Six M14 screws of grade 12.9 hold a robot's upper arm on its shoulder gear, in two rows of three. The arm is cast aluminium, and each screw pulls about 80 kN. Design what goes under the heads so that the mean pressure on the casting stays below 170 MPa. We build 1,500 arms a year.

Datum is the gear's axis on the floor inside the arm. One row is at (−27, 37), (0, 39) and (27, 37); the other is the same, turned half round. The heads are 21 mm across. The floor is flat out to a radius of 76 mm. Keep clear of two M8 plugs, at (−44, 0) and (52, 17). The place is inside the arm, but open to splash.

A bare head bears on a ring from 15.5 to 21 mm, about 158 mm². At 80 kN that is some 500 MPa, far too much for cast aluminium but bearable for C45 steel.

One plate under all three heads gives more area than three round washers in the same row, and it cannot turn. At 84 × 28 mm with 12 mm corners, less three 15.5 mm holes, it covers about 1,660 mm². Three screws then press with 240 kN / 1,660 mm² = 145 MPa on average. The 5 mm thickness spreads the load out from the heads.

The middle hole sits 2 mm further out than its neighbours, as the gear's threads do. The corners reach a radius of 62 mm, well inside the flat floor. It is laser cut from plate and then zinc plated, 8 µm thick. Blackening alone hardly protects steel from splash, and a plate with no more than that would rust against the aluminium. The zinc narrows the holes by only 0.016 mm.

The part in build123d (millimetres):

```python
"""J2 washer plate. The origin is the middle of its row of screws, 38 mm out from the gear's axis, on the arm's floor; y points outward."""

from collections import namedtuple
from build123d import *

CLEAR = {3: 3.4, 4: 4.5, 5: 5.5, 6: 6.6, 8: 9, 10: 11, 12: 13.5, 14: 15.5}


def both_sides(points):
    return [*points, *((x, -y, *more) for x, y, *more in reversed(points) if y)]


Cycloid = namedtuple("Cycloid", "flange pilot carrier case_from flange_from flange_to length circle count screw bolts bolt pin throw")
REDUCER_2 = Cycloid(190, 160, 132, 8, 31, 55, 72, 175, 16, 8, both_sides([(-27, 37), (0, 39), (27, 37)]), 14, 5, 1.2)  # size 40E
WASHER_PLATE_2 = (84, 28, 12)
WASHER_PLATE_T = 5  # C45 steel, zinc plated 0.008 thick against splash


def bolt_row(unit):
    """The middle of a row of three carrier screws, and the screws about it."""
    row = unit.bolts[:3]
    middle = (row[0][1] + row[1][1]) / 2
    return middle, [(x, y - middle) for x, y in row]


size = WASHER_PLATE_2
unit = REDUCER_2

with BuildPart() as part:
    with BuildSketch():
        RectangleRounded(*size)
        with Locations(*bolt_row(unit)[1]):
            Circle(CLEAR[unit.bolt] / 2, mode=Mode.SUBTRACT)
    extrude(amount=WASHER_PLATE_T)

result = part.part
```
